In a scroll vacuum pump, a plate circles 4 mm off the shaft axis at 1,800 rpm. This piece balances it from the crankshaft, inside a bellows.

Datum: rear face of the shaft's 40 mm collar; forward is positive.
- Unbalance 13.6 kg·mm within 5%, opposite the crank pin, as far forward as room allows.
- Shaft seat 34.96 mm, from −34.5 to 0; the piece slides on from behind.
- Key 10 mm wide and 25 long, centred at −17, opposite the pin; its top is 20.5 mm from the axis. The piece must not creep along it.
- Behind: a fixed hub at −35.5.
- Ahead: a 70 mm disc, then a 66 mm boss, both centred on the pin axis, from +2.9; a plate at +35.
- Around: the bellows comes to 44 mm from the shaft axis on the heavy side.
- Air, up to 70 °C. 3,000 a year.

The mass has to sit in a half ring between boss and bellows, so I want a dense material pressed to shape: sintered steel at about 7.0 g/cm³.

A half disc of 42.5 mm radius clears the bellows by 1.5 mm. With a 24 mm hub and 34 mm thickness it gives ⅔ × (42.5³ − 24³) × 34 × 7.0e-6 = 10.0 kg·mm, which is too little. A skirt 28 mm long, from radius 36 to 42.5, reaches forward over the boss and adds 3.9. Keyway and screw hole take off 0.3, which leaves 13.6. The skirt passes the offset disc at 1.2 mm.

Disc and skirt make only two levels, and everything else runs along the pressing direction, keyway included. The one cross hole is drilled and tapped M6 afterwards, through the heavy side onto the key. Its set screw stops the weight from creeping. The 35 mm bore has 0.04 mm of play on the seat.

The part in FreeCAD (millimetres):

```python
"""Front weight. z runs forward from its rear face, which lies at -34 from the brief's datum; the crank pin is toward +y."""

from math import sqrt

import FreeCAD as App
import Part
from FreeCAD import Vector

WEIGHT_SEAT_D = 35
FRONT_WEIGHT = (42.5, 24, 34)
SKIRT_R = 36
SKIRT_L = 28
FRONT_KEY = (10, 8, 25)
KEY_PROUD = 3


def holes(shape, places, d, depth):
    """Round holes that run from each place toward +y."""
    for at in places:
        shape = shape.cut(Part.makeCylinder(d / 2, depth, at, Vector(0, 1, 0)))
    return shape


def keyed_bore(d, width, length):
    low = -(d / 2 + KEY_PROUD + 0.3)
    key = Part.makeBox(width, -low, length, Vector(-width / 2, low, 0))
    corners = [
        e for e in key.Edges
        if abs(e.CenterOfMass.y - low) < 1e-6 and abs(e.CenterOfMass.z - length / 2) < 1e-6
    ]
    key = key.makeFillet(0.25, corners)
    return Part.makeCylinder(d / 2, length).fuse(key).removeSplitter()


def weight(r, hub, thick, bore, key_w):
    f = 2  # corner fillets
    s = f * sqrt(0.5)
    outer = Vector(sqrt((r - f) ** 2 - f ** 2), -f, 0)
    inner = Vector(sqrt((hub + f) ** 2 - f ** 2), f, 0)

    rim_end = outer * (r / (r - f))
    outer_mid = outer + Vector(s, s, 0)
    flat_out = Vector(outer.x, 0, 0)
    flat_in = Vector(inner.x, 0, 0)
    inner_mid = inner - Vector(s, s, 0)
    hub_end = inner * (hub / (hub + f))

    def left(p):
        return Vector(-p.x, p.y, p.z)

    outline = Part.Wire([
        Part.Arc(left(rim_end), Vector(0, -r, 0), rim_end).toShape(),
        Part.Arc(rim_end, outer_mid, flat_out).toShape(),
        Part.LineSegment(flat_out, flat_in).toShape(),
        Part.Arc(flat_in, inner_mid, hub_end).toShape(),
        Part.Arc(hub_end, Vector(0, hub, 0), left(hub_end)).toShape(),
        Part.Arc(left(hub_end), left(inner_mid), left(flat_in)).toShape(),
        Part.LineSegment(left(flat_in), left(flat_out)).toShape(),
        Part.Arc(left(flat_out), left(outer_mid), left(rim_end)).toShape(),
    ])
    part = Part.Face(outline).extrude(Vector(0, 0, thick))
    return part.cut(keyed_bore(bore, key_w, thick))


def front_weight_pressing():
    part = weight(*FRONT_WEIGHT[:2], FRONT_WEIGHT[2] + SKIRT_L, WEIGHT_SEAT_D, FRONT_KEY[0])
    return part.cut(Part.makeCylinder(SKIRT_R, SKIRT_L, Vector(0, 0, FRONT_WEIGHT[2])))


part = front_weight_pressing()  # 13.6 kg mm, opposite the crank
rim = Vector(0, -FRONT_WEIGHT[0], FRONT_WEIGHT[2] / 2)
part = holes(part, [rim], 6.6, 12)
part = holes(part, [rim], 6, FRONT_WEIGHT[0])

result = part.removeSplitter()
Part.show(result)
```
